- Link from shoulder to elbow of a welding robot; parallel axes, 615 mm apart.
- Datum: shoulder axis, and the plane of both joints' housing faces. The arm lies outside this plane and clears it by 1 mm or more.
- Shoulder drive: output 124 mm across, its face 42 mm out, twelve M10 on a 96 circle, 6 mm dowel at radius 52; fixed flange 183 across.
- Elbow drive: output 92 mm, also 42 mm out, twelve M8 on a 70 circle, dowel at radius 40; fixed flange 140 across.
- Peak torque 1,500 N m at the shoulder, 610 N m at the elbow.
- Two 38 mm conduits, one from the shoulder and one from the elbow, run into the arm, protected, and end 70 mm apart in it, each tied to its wall. An earth lead ends on an M5 screw in the arm.
- It lands on 40 mm buffers: 73° back, 126 mm from the shoulder axis; 153° forward, on its front edge.
- The elbow's stop dog and pads ride in the arm, at radii 58 to 72. The dog has an 8 mm pin and two M6 at radius 64.5; the fixed block that it meets reaches 46 mm out.
- 400 a year.

Stiffness between two drives matters most, with two conduits to hide and a stop to hit. A hollow beam does this, cast in sand round a core. Ductile iron is about 2.4 times as stiff as aluminium, and tougher than grey iron at the stop lug, which takes 1,500 / 0.126 = 11.9 kN.

Each hub has a 16 mm web between the drive's output and an open pocket on the outside. The output screws go in from the pocket, and that joint's conduit enters there through a slot 54 mm wide.

The arm is 106.5 mm thick at the shoulder, and its beam tapers from 134 to 104 mm wide. Its walls are 7 mm, and 6.5 mm toward the drives, but the flanks of the outer spine are 9 mm, so that the heavy hubs can feed the beam as it freezes. The skirts round the drives are about 5 to 7 mm once bored.

The faces toward the drives are milled, with 1.5 mm of running gap. A ring groove, 56 to 72 mm in radius, holds the elbow's dog and pads.

The part in build123d (millimetres):

```python
"""Lower arm. The origin is on the shoulder axis, J2, and z points to the elbow axis, J3.
The housing faces of the brief's datum lie at x = -80, and the arm beyond them, toward -x."""

import math
from functools import cache
from typing import NamedTuple
from build123d import *

LOWER_ARM = 615  # J2 to J3
SEAM = 1.5  # running gap between two links
STOCK = 2.5  # machining stock on castings
DRAFT, BLEND = 1.5, 6
SQUEEZE = 0.25  # of an O-ring's cord
PIN_PRESS = 0.03
PIN_PLAY = 0.1


class Reducer(NamedTuple):
    """The flange seats on z = 0. The pilot and the input lie below it, the output face above."""
    d: float
    flange: float
    circle: float
    screws: int
    screw: float
    pilot: float
    pilot_deep: float
    body: float
    body_high: float
    out: float
    out_high: float
    out_circle: float
    out_screws: int
    out_screw: float
    bore: float
    pin_at: float  # radius of the dowel that clocks the link
    pin: tuple


J1_GEAR = Reducer(222, 20, 204, 8, 10, 182, 12, 182, 49, 150, 56, 120, 12, 10, 66, 60, (6, 16))  # cycloidal, hollow, size 50
J2_GEAR = Reducer(183, 18, 168, 16, 8, 152, 24, 152, 34, 124, 42, 96, 12, 10, 38, 52, (6, 16))  # cycloidal, size 60
J3_GEAR = Reducer(140, 14, 127, 12, 6, 114, 22, 114, 34, 92, 42, 70, 12, 8, 33, 40, (6, 16))  # cycloidal, size 25
J5_GEAR = Reducer(79, 8, 71, 12, 3, 64, 6, 62, 16, 54, 10.5, 38, 8, 4, 11, 21, (3, 8))  # strain wave, size 17: its output lies on the pilot's side
J6_GEAR = Reducer(70, 8, 63, 8, 3, 38, 3, 54, 29, 46, 32, 40, 8, 3, 21, 18, (3, 8))  # strain wave, size 14
LINK_PINS, LINK_PRESS = {J1_GEAR: 8, J5_GEAR: 5, J6_GEAR: 4}, 0.015  # where no anvil reaches behind the output, its dowel is pressed so deep into the link, and slides into the output
HUB_RING = (48, 3)
GREASE_PLUG = (8, 1, 8)  # DIN 906: thread, pitch, length


class Stop(NamedTuple):
    """A steel block under case screws of a reducer. The dog that meets it has its pin at that radius and angle of the turning link."""
    gear: Reducer
    half: float  # angle each way from its middle
    screws: int
    thick: float  # under the screw heads
    high: float
    pin: tuple
    pin_at: tuple
    pin_end: float  # over the reducer's seat, clear of the screw heads


J3_STOP = Stop(J3_GEAR, 37, 3, 25, 32, (8, 24), (64.5, 280), 35)  # meets at 92 degrees up and 82 down
J3_GROOVE = (56, 72, 47)  # in the arm's hub, for block, dog and pads: radii, and its floor over the reducer's seat
J3_DOG_SCREWS = 10
ZERO_PLATE = (20, 8)
ARM_MARK = 180
JOINT_FACE = -80  # x of the faces that carry the J2 and J3 reducers
BUFFER_ANGLE = -38
J2_BACK_STOP = 73
ARM_FACE = JOINT_FACE - SEAM
ARM_PARTING = -92
ARM_INNER = [(ARM_PARTING, 0, 99.5, 78.7, 67, 52), (-85, 0, 99.2, 78.4, 65, 50), (ARM_FACE + STOCK, 0, 98.8, 78, 58, 43)]
ARM_OUTER = [(ARM_PARTING, 0, 99.5, 78.7, 67, 52), (-110, 0, 99, 78.2, 66.4, 51.4), (-130, 0, 98, 77, 65.4, 50.4), (-140, 1, 94.5, 71, 59, 45.5),
             (-152, 3, 89, 65.5, 52, 42), (-168, 7, 86.5, 63.5, 50, 40.5), (-182, 10, 85, 62, 48, 39), (-188, 10, 81, 58.5, 42, 33)]
ARM_BLEND, ARM_WALL, ARM_INSIDE = 130, 7, -84
ARM_FLANK = 9  # the side walls of the spine, through which the hubs feed the beam as it freezes
ARM_HOLE, ARM_HOLES = 8, [(y, z) for y in (-20, 20) for z in (140, 505)]  # for the fixture
ARM_TIES, TIE_HALF = (265, 365), 21  # holes for the ties of the two conduits
LUG = (146, 112, -145)  # J2 stop lug on the back of the hub: reach, ramp, outer face
POCKET_FLOOR, POCKETS, CONDUIT_SLOT = -138, (148, 104), (54, 165, 130)  # slot: width, reach from J2 and from J3
ARM_EARTH_AT = (63, -54)  # radius and angle on the floor of the lower pocket
WAYS = {"+X": (1, 0, 0), "-X": (-1, 0, 0), "+Y": (0, 1, 0), "-Y": (0, -1, 0), "+Z": (0, 0, 1), "-Z": (0, 0, -1)}
PITCH = {2: 0.4, 2.5: 0.45, 3: 0.5, 4: 0.7, 5: 0.8, 6: 1, 8: 1.25, 10: 1.5, 12: 1.75, 16: 2}
CLEAR = {2.5: 2.9, 3: 3.4, 4: 4.5, 5: 5.5, 6: 6.6, 8: 9, 10: 11}
TAP_DRILL = {2.5: 2.05, 3: 2.5, 4: 3.3, 5: 4.2, 6: 5, 8: 6.8, 10: 8.5, 12: 10.2, 16: 14}


def face(way, x=0, y=0, z=0):
    """A face through that point, looking that way. Its first axis is x, or y where it looks along x."""
    return Plane((x, y, z), x_dir=(0, 1, 0) if way[1] == "X" else (1, 0, 0), z_dir=WAYS[way])


def polar(r, angle):
    return r * math.cos(math.radians(angle)), r * math.sin(math.radians(angle))


def ring(circle, count, first=None):
    """A bolt circle, with its holes half a step off the axes unless the first one's angle is given."""
    return [polar(circle / 2, (180 / count if first is None else first) + k * 360 / count) for k in range(count)]


def outline(*corners):
    """A flat shape through corners (u, v), or (u, v, radius) where they are rounded."""
    points, path = [Vector(c[0], c[1]) for c in corners], []
    for k, (c, p) in enumerate(zip(corners, points)):
        a, b = (points[k - 1] - p).normalized(), (points[(k + 1) % len(points)] - p).normalized()
        r, half = c[2] if len(c) > 2 else 0, math.radians(a.get_angle(b)) / 2
        path.append([p + a * (r / math.tan(half)), p + (a + b).normalized() * (r / math.sin(half) - r), p + b * (r / math.tan(half))] if r else [p])
    edges = []
    for here, there in zip(path, path[1:] + path[:1]):
        if len(here) > 1:
            edges.append(Edge.make_three_point_arc(*here))
        edges.append(Edge.make_line(here[-1], there[0]))
    shape = Face(Wire(edges))
    return shape if shape.normal_at().Z > 0 else -shape


def rectangle(u0, u1, v0, v1, r=0):
    return outline((u0, v0, r), (u1, v0, r), (u1, v1, r), (u0, v1, r))


def disc(d, at=(0, 0)):
    return Face(Wire.make_circle(d / 2, Plane((*at, 0))))


def keyhole(r, half, length, corner, blend):
    """A round head on the origin with a tail along the first axis."""
    with BuildSketch() as shape:
        Circle(r)
        add(outline((0, -half), (length, -half, corner), (length, half, corner), (0, half)))
        fillet([v for v in shape.vertices() if abs(math.hypot(v.X, v.Y) - r) < 0.01 and v.X > 0], blend)
    return shape.face()


def turned(*corners, on=Plane.XY):
    """A round body about the plane's normal, from corners (radius, height) or (radius, height, fillet)."""
    return on * Solid.revolve(Plane.XZ * outline(*corners), 360, Axis.Z)


def outward(on, r, angle, z=0):
    """A face that looks away from the plane's normal, at that radius, angle and height. Its second axis runs along the normal."""
    return Plane(on.location * Rot(0, 0, angle) * face("+X", r, 0, z).location)


def prism(shape, low, high, on=Plane.XY):
    return on * Solid.extrude(Pos(0, 0, low) * shape, (0, 0, high - low))


def tapered(shape, high, on=Plane.XY, draft=DRAFT, edge=0):
    """A drafted pad on the plane, its top edge rounded."""
    with BuildPart() as pad:
        extrude(shape, amount=high, dir=(0, 0, 1), taper=draft)
        if edge:
            fillet(pad.edges().group_by(Axis.Z)[-1], edge)
    return on * pad.solid()


def even(rows, count):
    """Rows at even steps, on curves that pass through the given ones and never overshoot them."""
    steps = [math.hypot(b[0] - a[0], max(abs(v - u) for u, v in zip(a[1:5], b[1:5]))) for a, b in zip(rows, rows[1:])]
    rates = [[(v - u) / h for u, v in zip(a, b)] for a, b, h in zip(rows, rows[1:], steps)]
    slopes = [rates[0], *([2 * p * q / (p + q) if p * q > 0 else 0 for p, q in zip(a, b)] for a, b in zip(rates, rates[1:])), rates[-1]]
    out = []
    for i in range(count):
        s, k = i * sum(steps) / (count - 1), 0
        while k < len(steps) - 1 and s > steps[k]:
            s, k = s - steps[k], k + 1
        t, h = s / steps[k], steps[k]
        out.append([(1 + 2 * t) * (1 - t) ** 2 * a + t * (1 - t) ** 2 * h * p + t * t * (3 - 2 * t) * b + t * t * (t - 1) * h * q for a, b, p, q in zip(rows[k], rows[k + 1], slopes[k], slopes[k + 1])])
    return out


class Facing(NamedTuple):
    """All that stands over the face within the shape is taken off."""
    name: str
    face: Plane
    shape: Face
    over: float = 8


class Pocket(NamedTuple):
    name: str
    face: Plane
    shape: Face
    depth: float
    over: float = 0


class Seat(NamedTuple):
    """A round step. A fit is H7 and has a lead-in at the depth given as its mouth, unless that lies over the face."""
    name: str
    face: Plane
    d: float
    depth: float
    at: tuple = (0, 0)
    over: float = 0
    mouth: float = None


class Groove(NamedTuple):
    """A ring between two radii, in the floor of a step that is so deep."""
    name: str
    face: Plane
    inner: float
    outer: float
    depth: float
    step: float


class LeadIn(NamedTuple):
    """The chamfer of a fit that is bored from its other end, in line with another."""
    name: str
    face: Plane
    d: float
    at: tuple = (0, 0)
    mouth: float = 0


class Holes(NamedTuple):
    """Drilled, tapped or reamed to that depth; head is the diameter and depth of a counterbore, which may start over the face."""
    name: str
    face: Plane
    points: list
    d: float
    depth: float
    how: str = "drill"
    through: bool = True
    head: tuple = None
    over: float = 0
    fine: float = None  # the pitch, where it isn't the coarse one
    reach: float = None  # how far the tap drill goes on, to open a passage


LEAD_IN = 0.5


def tapped(name, on, points, d, depth, through=False, fine=None):
    return Holes(name, on, points, d, depth, "tap", through, fine=fine)


def tap_drill(cut):
    return cut.d - cut.fine if cut.fine else TAP_DRILL[cut.d]


def ring_depth(o_ring):
    return round((1 - SQUEEZE) * o_ring[1], 1)


def ring_seat(name, on, o_ring):
    """The recess whose wall holds an O-ring between two faces."""
    return Seat(name, on, o_ring[0] + 2 * o_ring[1], ring_depth(o_ring))


def grease_ports(name, on, points, wall):
    return tapped(name, on, points, GREASE_PLUG[0], wall, True, GREASE_PLUG[1])


def clocking_hole(gear, on):
    d, long = gear.pin
    size = (d - LINK_PRESS, LINK_PINS[gear], "ream") if gear in LINK_PINS else (d + PIN_PLAY, (long + d + 1) / 2)
    return Holes("clocking hole", on, [(gear.pin_at, 0)], *size, through=False)


def pressed_pins(name, on, points, pin, depth):
    return Holes(name, on, points, pin[0] - PIN_PRESS, depth, "ream")


class Mark(NamedTuple):
    """A zero plate in a recess at the edge of a face that looks into a seam."""
    face: Plane
    r: float
    angle: float
    plate: tuple = ZERO_PLATE
    run_out: float = 3.2

    def seat(self):
        half = self.plate[0] / 2 + self.run_out
        return Pocket("zero plate seat", self.face, Rot(0, 0, self.angle) * rectangle(self.r, self.r + 2 * self.run_out + 2, -half, half, self.run_out), self.plate[1], 1)

    def place(self):
        return outward(self.face, self.r, self.angle, -self.plate[1] / 2).location


def machine(cuts):
    """Takes the features off the part that is being built."""
    for cut in cuts:
        if isinstance(cut, Facing):
            tools = [prism(cut.shape, 0, cut.over, cut.face)]
        elif isinstance(cut, Pocket):
            tools = [prism(cut.shape, -cut.depth, cut.over, cut.face)]
        elif isinstance(cut, Groove):
            tools = [turned((cut.inner, -cut.depth), (cut.outer, -cut.depth), (cut.outer, -cut.step), (cut.inner, -cut.step), on=cut.face)]
        elif isinstance(cut, LeadIn):
            tools = [cut.face * turned((0, -2 * LEAD_IN), (cut.d / 2 - LEAD_IN, -2 * LEAD_IN), (cut.d / 2 + LEAD_IN, 0), (0, 0))]
        elif isinstance(cut, Seat):
            r = cut.d / 2
            rim = [(r, cut.over)] if cut.mouth is None else [(r, -cut.mouth - LEAD_IN), (r + LEAD_IN, -cut.mouth)]
            tools = [cut.face * Pos(*cut.at) * turned((0, -cut.depth), (r, -cut.depth), *rim, (0, rim[-1][1]))]
        else:
            r, steps = cut.d / 2, [(0, -cut.depth)]
            if cut.how == "tap" and not cut.through:
                bottom = -(cut.reach or cut.depth + 2 * PITCH[cut.d])
                steps = [(0, bottom), (tap_drill(cut) / 2, bottom), (tap_drill(cut) / 2, -cut.depth)]
            rim = [(r, -cut.head[1]), (cut.head[0] / 2, -cut.head[1]), (cut.head[0] / 2, cut.over)] if cut.head else [(r, cut.over)]
            hole = turned(*steps, (r, -cut.depth), *rim, (0, cut.over))
            tools = [cut.face * Pos(*p) * hole for p in cut.points]
        add(tools, mode=Mode.SUBTRACT)


def arm_layer(x, rise, r2, r3, w2, w3):
    """The arm's outline at one depth: two hubs, blended into a tapering beam."""
    with BuildSketch() as layer:
        Circle(r2)
        with Locations((0, LOWER_ARM)):
            Circle(r3)
        add(outline((-w2, 0), (w2, 0), (w3, LOWER_ARM), (-w3, LOWER_ARM)))
        fillet([v for v in layer.vertices() if 10 < v.Y < LOWER_ARM - 10], ARM_BLEND)
    return (Plane((x, 0, 0), x_dir=(0, 1, 0), z_dir=(LOWER_ARM, 0, -rise)) * layer.face()).outer_wire()


ARM_HUBS, ARM_SKIRTS = ((0, J2_GEAR), (LOWER_ARM, J3_GEAR)), ARM_INNER[0][2:4]
ARM_ROOM_ENDS, LUG_TURN = (J2_GEAR.d / 2 + 12, LOWER_ARM - J3_GEAR.d / 2 - 12), -BUFFER_ANGLE - J2_BACK_STOP


@cache
def arm_body():
    with BuildPart() as arm:
        add(Solid.make_loft([arm_layer(*row) for row in even(ARM_OUTER, 16)]))
        add(Solid.make_loft([arm_layer(*row) for row in even(ARM_INNER, 4)]))
        reach, ramp, end = LUG
        lug = outline((80, 0, 4), (80, -50, 4), (reach, -ramp, 4), (reach, 0, 6))
        add(tapered(Rot(0, 0, LUG_TURN) * lug, ARM_PARTING - end, face("-X", ARM_PARTING), edge=2))
        low, high = ARM_SKIRTS[0] + 2, LOWER_ARM - ARM_SKIRTS[1] - 2
        add(prism(outline((JOINT_FACE + 2, low), (ARM_INSIDE, low + 6), (ARM_INSIDE, high - 6), (JOINT_FACE + 2, high)), -100, 100, face("-Y")), mode=Mode.SUBTRACT)
    return arm.solid()


def arm_recesses():
    """The room of each reducer, as cast."""
    for z, gear in ARM_HUBS:
        r, floor = gear.d / 2 - 0.5, JOINT_FACE - gear.body_high - 0.5
        yield turned((0, floor), (r - 1, floor, 3), (r, ARM_FACE + STOCK), (0, ARM_FACE + STOCK), on=face("+X", z=z))


def arm_pockets(reach):
    """The open pocket in each hub with its slot for the conduit, running out to x = reach."""
    slot, low, high = CONDUIT_SLOT
    lower, upper = keyhole(POCKETS[0] / 2, slot / 2, low, slot / 2 - 2, 14), keyhole(POCKETS[1] / 2, slot / 2, high, slot / 2 - 2, 14)
    pockets = [prism(Rot(0, 0, turn) * shape, -POCKET_FLOOR + STOCK, -reach, face("-X", z=z)) for shape, turn, z in ((lower, -90, 0), (upper, 90, LOWER_ARM))]
    return [pocket.fillet(BLEND, pocket.faces().sort_by(Axis.X)[-1].edges()) for pocket in pockets]


@cache
def arm_room():
    """The hollow of the beam, through which the harness climbs."""
    ends = []
    for z in ARM_ROOM_ENDS:
        t = z / LOWER_ARM
        beam, spine = (row[4] + (row[5] - row[4]) * t - wall for row, wall in ((ARM_OUTER[2], ARM_WALL), (ARM_OUTER[5], ARM_FLANK)))
        inner, outer = ARM_INSIDE - ARM_WALL + 0.5, ARM_OUTER[-1][0] + ARM_OUTER[-1][1] * t + ARM_WALL
        side = [(inner, beam, 8), (-122, beam, 10), (-146, spine, 10), (outer, spine - 1, 10)]
        ends.append((Plane.XY.offset(z) * outline(*side, *[(x, -y, r) for x, y, r in side[::-1]])).outer_wire())
    return Solid.make_loft(ends)


@cache
def arm_casting():
    with BuildPart() as arm:
        add(arm_body())
        add(arm_room(), mode=Mode.SUBTRACT)
        add([*arm_pockets(-200), *arm_recesses()], mode=Mode.SUBTRACT)
    return arm.solid()


def hub_room(gear):
    return gear.body_high + 3 - SEAM


def hub_cuts(z, gear, pocket, skirt, mark):
    inner, web = face("+X", ARM_FACE, z=z), face("-X", POCKET_FLOOR, z=z)
    top = hub_room(gear)
    return [
        Facing("skirt", inner, disc(2 * skirt + 52), STOCK + 1),
        Seat("room for the reducer", inner, gear.d + 4, top),
        Seat("output register", inner, gear.out, gear.out_high - SEAM, mouth=top),
        ring_seat("seat of the O-ring", face("+X", JOINT_FACE - gear.out_high, z=z), HUB_RING),
        Seat("face for the screw heads", web, pocket - 4, 0, over=STOCK + BLEND),
        Holes("output screws", face("+X", JOINT_FACE - gear.out_high, z=z), ring(gear.out_circle, gear.out_screws), CLEAR[gear.out_screw], JOINT_FACE - gear.out_high - POCKET_FLOOR),
        clocking_hole(gear, face("+X", JOINT_FACE - gear.out_high, z=z)),
        mark.seat(),
        grease_ports("grease inlet", web, [(0, 0)], JOINT_FACE - gear.out_high - POCKET_FLOOR),
    ]


def dog_screws(angle=0):
    return [polar(J3_STOP.pin_at[0], angle + side * J3_DOG_SCREWS) for side in (-1, 1)]


ARM_MARKS = [Mark(face("+X", ARM_FACE, z=z), round(skirt - 1.5), ARM_MARK) for (z, _), skirt in zip(ARM_HUBS, ARM_SKIRTS)]
HUB_CUTS = [hub_cuts(*hub, *more) for hub, *more in zip(ARM_HUBS, POCKETS, ARM_SKIRTS, ARM_MARKS)]
GROOVE_FLOOR = face("+X", JOINT_FACE - J3_GROOVE[2], z=LOWER_ARM)
DOG_WEB = JOINT_FACE - J3_GROOVE[2] - POCKET_FLOOR + STOCK
ARM_CUTS = [
    *HUB_CUTS[0],
    *HUB_CUTS[1],
    Groove("groove of the J3 stop", face("+X", ARM_FACE, z=LOWER_ARM), *J3_GROOVE[:2], J3_GROOVE[2] - SEAM, hub_room(J3_GEAR)),
    pressed_pins("stop pin", GROOVE_FLOOR, [polar(*J3_STOP.pin_at)], J3_STOP.pin, DOG_WEB),
    tapped("dog screws", GROOVE_FLOOR, dog_screws(J3_STOP.pin_at[1]), 6, DOG_WEB + 2, True),
    tapped("earth screw", face("-X", POCKET_FLOOR), [polar(*ARM_EARTH_AT)], 5, 8.5),
]
ARM_FIXTURE_HOLES = Holes("fixture holes", face("+X", ARM_INSIDE), ARM_HOLES, ARM_HOLE, ARM_WALL + 1)
ARM_TIE_HOLES = Holes("tie holes", face("+X", ARM_INSIDE), [(y, z) for y in (-TIE_HALF, TIE_HALF) for z in ARM_TIES], ARM_HOLE, ARM_WALL + 1)
blank = arm_casting()
cuts = [ARM_FIXTURE_HOLES, ARM_TIE_HOLES, *ARM_CUTS]

with BuildPart() as piece:
    add(blank)
    machine(cuts)

result = piece.part
```
